Middle shell of a thin servo, holding the gear train's rear ends, motor, sensor and board. x runs from the centre line, y from the case's front; all axes lie at mid-thickness.

- Neighbouring shells: 27×8.5 mm at y 7 and y 15.7, hollow there to 25×6.9 mm but for a 2.6 mm square boss round each screw. Four 1.2 mm screws pass at x ±12.15, height ±2.9.
- Pins: 1 mm at x -1.25 and 1.2 mm at x 2.85 (35 N), ending at y 12.7; their 6.5 mm wheels turn ahead of y 11.4 and 10.4.
- Bush 2×4×2: x 7.5, from y 10.65.
- Motor 7×16, nose 2.5×0.8: x -5.25, from y 13.2.
- Sensor 6.4×2.5, tab 2.4 wide to x 2.1: x 7.5, from y 13.2. Its three legs lie on the board between x 2.4 and 5.4, to y 18.
- Board 12.3×15×0.8: from x -0.1, y 15.8, top 0.55 below the axes.
- Output lug, radius 3.15, 0.8 thick, reaching y 10: stop it 90° either side of +x, against 84 N.

Seats within 0.02 mm, which our moulding misses. 20,000 yearly.

Everything here hangs on one wall, so I put a 1.5 mm deck from y 11.7 to 13.2, with the gear room ahead of it and the pockets behind. The piece is injection-moulded in PA6-GF30, stiff enough for the pin and stop loads. The seats for pins, bush and motor nose are cored under size and reamed from the front in one jig, since moulding alone misses the 0.02 mm.

The motor's nose is the pilot. A sleeve and two cheeks carry the can to half its length, with 0.05 mm on the diameter for adhesive. Bosses lengthen the pin seats toward the gears. The boss at x 2.85 is cut away where the first wheel passes.

Two ribs on the broad walls stop the lug. They touch it over about 3 mm², so 84 N gives 28 MPa. A funnelled slot beside the motor takes the board's front corner. Four tongues on each seam, with 0.06 mm play, register the neighbouring shells.

CAD program (build123d, mm):

```python
"""Middle case. With its seats under size, it is the moulding before they are reamed."""

import math
from build123d import *

WIDTH = 27
THICK = 8.5
MID = THICK / 2  # half the thickness; all shafts lie at z = 0
FRONT_SEAM, REAR_SEAM = 7, 15.7
CORNER_R, EDGE_R = 1.25, 0.3
WALL, END_WALL, FACE_WALL = 0.8, 1.0, 0.9  # broad faces, narrow sides, front and rear
DRAFT = 0.5
RIB = 0.8
ROOM_R = 0.4
LEAD_IN, FLARE = 0.3, 0.12  # length and flare of the chamfer on each seat and shaft end; seats that are found blind take 45 degrees
SCREW_INSET = 1.35
SCREW_X, SCREW_Z = WIDTH / 2 - SCREW_INSET, MID - SCREW_INSET
SCREW_HOLE = 1.3
BOSS_HALF, BOSS_R = 1.3, 0.7  # the corner bosses
TONGUE_W, TONGUE_T, TONGUE_PLAY = 1.1, 0.85, 0.06  # four tongues on each seam register the neighbouring shells
FRONT_TONGUE_L, REAR_TONGUE_L = 0.8, 1.2
MESHES = [(0.2, 9, 31, 0.6), (0.2, 10, 31, 0.7), (0.2, 11, 30, 0.8), (0.2, 10, 31, 1.7), (0.3, 9, 22, 2.8)]
TIPS = [(2.3, 6.44), (2.5, 6.46), (2.7, 6.28), (2.5, 6.46), (3.45, 6.96)]  # pinion and wheel: contact ratios of 1.3 to 1.4
CENTRES = [module * (pinion + wheel) / 2 for module, pinion, wheel, _ in MESHES]
OUTPUT_X = 7.5
PIN_B_X = OUTPUT_X - CENTRES[4]  # second and fourth gear
PIN_A_X = PIN_B_X - CENTRES[1]  # first and third gear
MOTOR_X = PIN_A_X - CENTRES[0]
PIN_A_D, PIN_B_D, PIN_L, PIN_Y = 1, 1.2, 11.8, FACE_WALL  # pin B takes both tooth forces of the fourth gear, 100 N at stall
PIN_PRESS = 0.01
PIN_BOSS_R = 1.4
BOSS_B_GAP = 0.8
LEVEL_GAP, END_PLAY, TIP_ROOM = 0.4, 0.06, 0.12  # between wheels, at each thrust face, round the tips
BEARING = (4, 7, 2)
BUSH = (2, 4, 2)
BEARING_Y = 1.0
SEAT_SHOULDER = 0.28
BUSH_SEAT_D = BUSH[1] - 0.03
BUSH_BOSS_R = 3.6
COLLAR_L = 0.2
COVER_BOSS_Y = BEARING_Y + BEARING[2]
WHEEL_Y = [COVER_BOSS_Y + COLLAR_L + sum(face for *_, face in MESHES[k:]) + LEVEL_GAP * (4 - k) for k in range(5)]
BOSS_A_Y, BOSS_B_Y = WHEEL_Y[0] + END_PLAY, WHEEL_Y[1] + END_PLAY
DECK_Y, DECK_T, BUSH_Y = 11.7, 1.5, 10.65
DECK_REAR, BUSH_REAR = DECK_Y + DECK_T, BUSH_Y + BUSH[2]
SEAT_A_FLOOR = PIN_Y + PIN_L + 0.1  # pin B's seat runs through the deck
STOP_LUG_T = 0.8
STOP_RIB_R, STOP_RIB_W = 2.15, 2.8
MOTOR_D = 7
MOTOR_L = 16
MOTOR_NOSE_D = 2.5
CRADLE_L = MOTOR_L / 2
CRADLE_H = 4.4
SEAT_PLAY, NOSE_PLAY = 0.05, 0.01  # the can has room for its adhesive, the nose is the pilot
POT_D = 6.4
POT_TAB_L = 5.4
POT_TAB_W = 2.4
POT_PLAY = 0.2
BOARD_X = -0.1
BOARD_Y = 15.8
BOARD_W = 12.3
BOARD_T = 0.8
HOLDER_LAP, SHELF_LAP, HOLDER_PLAY = 1.4, 4.2, 0.05  # over and under the board
FUNNEL_L = 1.2
LEAD_D = 1.1
BOARD_TOP = -LEAD_D / 2  # from mid-thickness: the lead lies flat on its pads
BOARD_MIDDLE, BOARD_Z = BOARD_X + BOARD_W / 2, BOARD_TOP - BOARD_T / 2
UP = (Align.CENTER, Align.CENTER, Align.MIN)
SLOPE = math.tan(math.radians(DRAFT))
SCREW_PLACES = [(sx * SCREW_X, sz * SCREW_Z) for sx in (-1, 1) for sz in (1, -1)]


def depth(y):
    """The plane across the case at y; its normal points to the front."""
    return Plane.XZ.offset(-y)


def wheel_tip_r(mesh):
    return TIPS[mesh][1] / 2


def tapered(outline, wide_y, narrow_y, angle=DRAFT, end_r=0.0):
    """The outline drawn out along y, with the mould's draft on all its sides; end_r rounds the narrow end."""
    solids = []
    for face in outline.faces():
        with BuildPart(mode=Mode.PRIVATE) as part:
            with BuildSketch(depth(wide_y)):
                add(face)
            extrude(amount=wide_y - narrow_y)
            sides = part.faces() - part.faces().filter_by(Axis.Y)
            draft(sides, Plane((0, wide_y, 0), z_dir=(0, narrow_y - wide_y, 0)), angle)
            if end_r:
                fillet(part.faces().sort_by(Axis.Y)[-1 if narrow_y > wide_y else 0].edges(), end_r)
        solids += part.solids()
    return solids


def case_outline(inset=0.0):
    with BuildSketch(mode=Mode.PRIVATE) as outline:
        RectangleRounded(WIDTH - 2 * inset, THICK - 2 * inset, CORNER_R - inset)
    return outline.sketch


def room_outline(inset=0.0, tongue_ribs=False):
    """The hollow of a shell, between its four corner bosses."""
    with BuildSketch(mode=Mode.PRIVATE) as outline:
        Rectangle(WIDTH - 2 * (END_WALL + inset), THICK - 2 * (WALL + inset))
        with Locations(*SCREW_PLACES):
            RectangleRounded(2 * BOSS_HALF, 2 * BOSS_HALF, BOSS_R, mode=Mode.SUBTRACT)
        if tongue_ribs:
            with Locations(*[(sx * (SCREW_X - BOSS_HALF), sz * (MID - WALL)) for sx in (-1, 1) for sz in (-1, 1)]):
                Rectangle(2 * (TONGUE_W + TONGUE_PLAY), 2 * (TONGUE_T + TONGUE_PLAY), mode=Mode.SUBTRACT)
        fillet([v for v in outline.vertices() if abs(v.X) > WIDTH / 2 - END_WALL - inset - 0.01 or abs(v.Y) > MID - WALL - inset - 0.01], ROOM_R)
    return outline.sketch


def bore(x, d, mouth_y, floor_y, flare=0.0, under=0.0, z=0.0):
    """The shape of a round seat along y, chamfered at its mouth; as cored it is so much under size."""
    with BuildPart(mode=Mode.PRIVATE) as part:
        with Locations(Plane((x, mouth_y, z), x_dir=(1, 0, 0), z_dir=(0, floor_y - mouth_y, 0))):
            Cylinder((d - under) / 2, abs(floor_y - mouth_y), align=UP)
            if flare:
                Cone(d / 2 + flare, (d - under) / 2, LEAD_IN * (1 + under / 2 / flare), align=UP)
    return part.part


def funnel(x, z, width, height, mouth_y, length, flare):
    """The lead-in of a slot of that width and height, flared all round at its mouth."""
    with BuildPart(mode=Mode.PRIVATE) as part:
        for y, more in ((mouth_y, 2 * flare), (mouth_y + length, 0)):
            with BuildSketch(depth(y)):
                with Locations((x, z)):
                    Rectangle(width + more, height + more)
        loft()
    return part.part


def pot_outline(play=0.0):
    with BuildSketch(mode=Mode.PRIVATE) as outline:
        Circle((POT_D + play) / 2)
        Rectangle(POT_TAB_L + play / 2, POT_TAB_W + play, align=(Align.MAX, Align.CENTER))
    return outline.sketch


under = 0.0

cradle_y, front_inset = DECK_REAR + CRADLE_L, SLOPE * (REAR_SEAM - FRONT_SEAM)
pocket_play = POT_PLAY + 2 * SLOPE * (REAR_SEAM - DECK_REAR)
slot_h = BOARD_T + 2 * (HOLDER_PLAY + SLOPE * (cradle_y - BOARD_Y))  # at its mouth
with BuildSketch() as tongues:
    with Locations(*[(sx * (SCREW_X - BOSS_HALF - TONGUE_PLAY - TONGUE_W / 2), sz * (MID - WALL - TONGUE_PLAY - TONGUE_T / 2)) for sx in (-1, 1) for sz in (-1, 1)]):
        RectangleRounded(TONGUE_W, TONGUE_T, ROOM_R)
with BuildSketch() as boss_a:
    with Locations((PIN_A_X, 0)):
        Circle(PIN_BOSS_R)
with BuildSketch() as boss_b:  # open toward the first wheel, square to the pin's load
    with Locations((PIN_B_X, 0)):
        Circle(PIN_BOSS_R)
        Rectangle(PIN_BOSS_R, BOSS_B_GAP, align=(Align.MAX, Align.CENTER), mode=Mode.SUBTRACT)
    with Locations((PIN_A_X, 0)):
        Circle(wheel_tip_r(0) + TIP_ROOM, mode=Mode.SUBTRACT)
with BuildSketch() as bush_boss:
    with Locations((OUTPUT_X, 0)):
        Circle(BUSH_BOSS_R)
        Rectangle(BUSH_BOSS_R, THICK - WALL, align=(Align.MIN, Align.CENTER))
with BuildSketch() as stops:  # two ribs on the broad walls that the output gear's lug meets
    with Locations((OUTPUT_X - STOP_LUG_T / 2, 0)):
        Rectangle(STOP_RIB_W, THICK - WALL, align=(Align.MAX, Align.CENTER))
    with Locations((OUTPUT_X, 0)):
        Circle(STOP_RIB_R, mode=Mode.SUBTRACT)  # the bush and the wheels pass
    with Locations((PIN_B_X, 0)):
        Circle(wheel_tip_r(1) + TIP_ROOM, mode=Mode.SUBTRACT)
with BuildSketch() as sleeves:  # round the motor and the potentiometer
    with Locations((MOTOR_X, 0)):
        Circle(MOTOR_D / 2 + RIB + SEAT_PLAY)
    with Locations((OUTPUT_X, 0)):
        Circle((POT_D + POT_PLAY) / 2 + RIB)
        Rectangle(BUSH_BOSS_R, THICK, align=(Align.MIN, Align.CENTER))
        Rectangle(POT_TAB_L + POT_PLAY / 2 + RIB, POT_TAB_W + POT_PLAY + 2 * RIB, align=(Align.MAX, Align.CENTER))
    add(case_outline(WALL / 2), mode=Mode.INTERSECT)
with BuildSketch() as cradle:  # two cheeks carry the sleeve on to the middle of the motor
    with Locations((MOTOR_X, 0)):
        Circle(MOTOR_D / 2 + RIB)
        Circle((MOTOR_D + SEAT_PLAY) / 2, mode=Mode.SUBTRACT)
        Rectangle(WIDTH, CRADLE_H, mode=Mode.INTERSECT)
    fillet(cradle.vertices().filter_by(lambda v: abs(v.Y) > CRADLE_H / 2 - 0.01), EDGE_R)
with BuildSketch() as holder:  # beside the right cheek; its lower jaw is a shelf under the potentiometer's legs
    back_x, jaw_h = BOARD_X - HOLDER_PLAY - RIB - LEAD_IN, slot_h / 2 + RIB
    with Locations((back_x, BOARD_Z)):
        Rectangle(BOARD_X + HOLDER_LAP - back_x, 2 * jaw_h, align=(Align.MIN, Align.CENTER))
    with Locations((back_x, BOARD_Z - jaw_h)):
        Rectangle(BOARD_X + SHELF_LAP - back_x, RIB + (slot_h - BOARD_T) / 2 - HOLDER_PLAY, align=(Align.MIN, Align.MIN))
with BuildSketch() as slot:
    with Locations((BOARD_MIDDLE, BOARD_Z)):
        Rectangle(BOARD_W + slot_h - BOARD_T, slot_h)
with BuildPart() as case:
    add(tapered(case_outline(), REAR_SEAM, FRONT_SEAM))
    add(tapered(room_outline(front_inset, tongue_ribs=True), FRONT_SEAM, DECK_Y), mode=Mode.SUBTRACT)
    add(funnel(0, 0, 2 * OUTPUT_X, THICK - 2 * (WALL + front_inset + SLOPE), FRONT_SEAM, LEAD_IN, LEAD_IN / 2), mode=Mode.SUBTRACT)  # the wheels enter here
    add(tapered(room_outline(tongue_ribs=True), REAR_SEAM, DECK_REAR), mode=Mode.SUBTRACT)
    add(tapered(tongues.sketch, FRONT_SEAM, FRONT_SEAM - FRONT_TONGUE_L, end_r=EDGE_R))
    add(tapered(tongues.sketch, REAR_SEAM, REAR_SEAM + REAR_TONGUE_L, end_r=EDGE_R))
    add(tapered(boss_a.sketch, DECK_Y, BOSS_A_Y))
    add(tapered(boss_b.sketch, DECK_Y, BOSS_B_Y))
    add(tapered(bush_boss.sketch, DECK_Y, BUSH_Y))
    add(tapered(stops.sketch, DECK_Y, FRONT_SEAM))
    add(tapered(sleeves.sketch, DECK_REAR, REAR_SEAM))
    add(tapered(holder.sketch, DECK_REAR, cradle_y))
    add(tapered(pot_outline(pocket_play).moved(Pos(OUTPUT_X, 0)), REAR_SEAM, DECK_REAR), mode=Mode.SUBTRACT)
    add(bore(OUTPUT_X, POT_D + POT_PLAY, REAR_SEAM, REAR_SEAM - LEAD_IN, FLARE), mode=Mode.SUBTRACT)
    add(bore(MOTOR_X, MOTOR_D + SEAT_PLAY, REAR_SEAM, DECK_REAR), mode=Mode.SUBTRACT)
    add(tapered(cradle.sketch, REAR_SEAM, cradle_y))
    add(bore(MOTOR_X, MOTOR_D + SEAT_PLAY, cradle_y, cradle_y - LEAD_IN, LEAD_IN), mode=Mode.SUBTRACT)
    add(tapered(slot.sketch, cradle_y, BOARD_Y), mode=Mode.SUBTRACT)
    add(funnel(BOARD_MIDDLE, BOARD_Z, BOARD_W, BOARD_T, cradle_y, -FUNNEL_L, HOLDER_PLAY + LEAD_IN), mode=Mode.SUBTRACT)
    add(bore(MOTOR_X, MOTOR_NOSE_D + NOSE_PLAY, DECK_REAR, DECK_Y, FLARE, under), mode=Mode.SUBTRACT)
    add(bore(OUTPUT_X, BUSH_SEAT_D, BUSH_Y, BUSH_REAR, FLARE, under), mode=Mode.SUBTRACT)
    add(bore(OUTPUT_X, BUSH_SEAT_D - 2 * SEAT_SHOULDER, BUSH_REAR, DECK_REAR), mode=Mode.SUBTRACT)
    add(bore(PIN_A_X, PIN_A_D - PIN_PRESS, BOSS_A_Y, SEAT_A_FLOOR, LEAD_IN, under), mode=Mode.SUBTRACT)
    add(bore(PIN_B_X, PIN_B_D - PIN_PRESS, BOSS_B_Y, DECK_REAR, LEAD_IN, under), mode=Mode.SUBTRACT)
    for x, z in SCREW_PLACES:
        add(bore(x, SCREW_HOLE, FRONT_SEAM, REAR_SEAM, z=z), mode=Mode.SUBTRACT)

result = case.part
```
